An overview camera stands on a short mast at a robot's tail. This part carries the camera on the mast, and lets its tilt be set by hand.

Heights are from the camera's tilt axis.

- Camera: 42 mm wide, 85 g, with an M4 thread in each side on the tilt axis. As it tilts, its lower rear corner swings at a radius of 29 mm.
- Mast: a 20 mm round aluminium bar that ends at −35 mm. It has an M4 cross thread at −44 mm.
- The camera must not turn on the mast or lift off it.
- It stays outdoors in sun and rain, and is bumped when the robot is loaded into a car.
- 150 a year, with no money for a mould.

A fork above and a socket below would take several set-ups to mill, and the load is only 85 g. Printed in PA12 powder, it is one piece that needs no mould and gives a little when bumped. Black nylon also stands sunlight well.

The fork's arms are 4 mm thick and 42 mm apart, so two M4 screws clamp the camera between them and hold its tilt by friction. The cross-piece's upper face is at −30 mm, which clears the camera's corner by 1 mm.

Below it, a 26 mm square socket with well-rounded corners takes 18 mm of the mast. Its bore is 20.3 mm, as printed holes vary. The cross-piece stops the mast's end at −35 mm, and a 4.5 mm hole in one side takes the screw that keeps the yoke from turning or lifting off.

The part in CadQuery (millimetres):

```python
"""Mast yoke. A socket for the mast under a fork for the camera. Z = 0 is the camera's tilt axis."""

import cadquery as cq

LEAD_IN = 0.5
MAST_D = 20
MAST_L = 140
MAST_CAMERA_Z = 175  # the tilt axis; like the mast's end at MAST_L, it is measured from the pivot near the mast's foot
CLEARANCE = {3: 3.4, 4: 4.5, 5: 5.5, 6: 6.6}

UPWARD = (True, True, False)

seat = MAST_L - MAST_CAMERA_Z

fork = (
    cq.Workplane("XY", origin=(0, 0, seat))
    .box(50, 22, 8 - seat, centered=UPWARD)
    .edges("|Y")
    .fillet(2)
)
gap = (
    cq.Workplane("XY", origin=(0, 0, seat + 5))
    .box(42, 22, 15 - seat, centered=UPWARD)
    .edges("|Y")
    .fillet(2)
)
socket = (
    cq.Workplane("XY", origin=(0, 0, seat - 18))
    .box(26, 26, 20, centered=UPWARD)
    .edges("|Z")
    .fillet(9)
)

# The mast's bore, with a lead-in at its mouth
part = (
    fork.cut(gap)
    .union(socket)
    .faces("<Z")
    .workplane(origin=(0, 0, 0))
    .hole(MAST_D + 0.3, 18)
    .faces("<Z")
    .edges(cq.selectors.RadiusNthSelector(-1))
    .chamfer(LEAD_IN)
)

# The mast's screw, through one wall of the socket, and the tilt axis, through both arms
mast_screw = cq.Workplane("YZ", origin=(-13, 0, seat - 9)).circle(CLEARANCE[4] / 2).extrude(5)
tilt_screw = cq.Workplane("YZ").circle(CLEARANCE[4] / 2).extrude(25, both=True)

result = part.cut(mast_screw).cut(tilt_screw)
```
